Each door operator has two of these cylinder barrels, so we need 5,000 a year. A piston with a seal for an 80 mm bore travels 64.4 mm inside, in hydraulic oil at up to 40 bar on its outer side and air on its inner side.

The barrel is clamped with 24 kN between two flat aluminium faces 96 mm apart. At the outer face a spigot of 79.94 mm enters it by 8.5 mm; the spigot's O-ring groove starts 3.6 mm from the face. The piston also goes in from that end, seal heel first. At the inner face, lugs on a circle of 84.1 mm centre the barrel. The nearest tie rod passes 43.3 mm from the axis. The outside hangs in the weather.

Steel pipe is the cheap way to a sound 80 mm bore, so the barrel is turned from 3 inch S355 pipe and honed. The outside is zinc plated against rain; the bore stays bare.

At 84 mm outside the wall is 2 mm. It fits the lugs and clears the nearest rod by 1.3 mm. Hoop stress at 40 bar is 4 x 80 / (2 x 2) = 80 MPa, well inside what S355 takes.

The outer end opens from 80 to 82 mm over a 3 mm ramp. It closes the piston seal gently, and later the spigot's O-ring, which comes to rest just past it on the honed bore. The price is a thin lip: 24 kN on 234 mm² is 102 MPa against the aluminium face, and that must be checked for sinking. The inner end has only a 0.3 mm chamfer and bears more widely.

CAD program (CadQuery, mm):

```python
"""Liner."""

import cadquery as cq

BORE, LINER_D, LINER_FROM, LINER_TO = 80, 84, 34, 130
LINER_L = LINER_TO - LINER_FROM
LINER_OUTSIDE = [(LINER_D - 0.3, 0), (LINER_D, 0.15), (LINER_D, LINER_L - 0.1), (LINER_D - 0.2, LINER_L)]  # both ends seat metal to metal
LINER_MOUTH, LINER_RAMP = 82, 3  # at the outer end, where the piston goes in heel first, and then the spigot's O-ring
LINER_INSIDE = [(BORE + 0.6, 0), (BORE, 0.3), (BORE, LINER_L - LINER_RAMP), (LINER_MOUTH, LINER_L)]


def turned(profile, inside):
    """Revolves a profile about z, down to a second profile."""
    points = [(d / 2, z) for d, z in [*profile, *inside[::-1]]]
    return cq.Workplane("XZ").polyline(points).close().revolve(360, (0, 0), (0, 1))


result = turned(LINER_OUTSIDE, LINER_INSIDE)
```
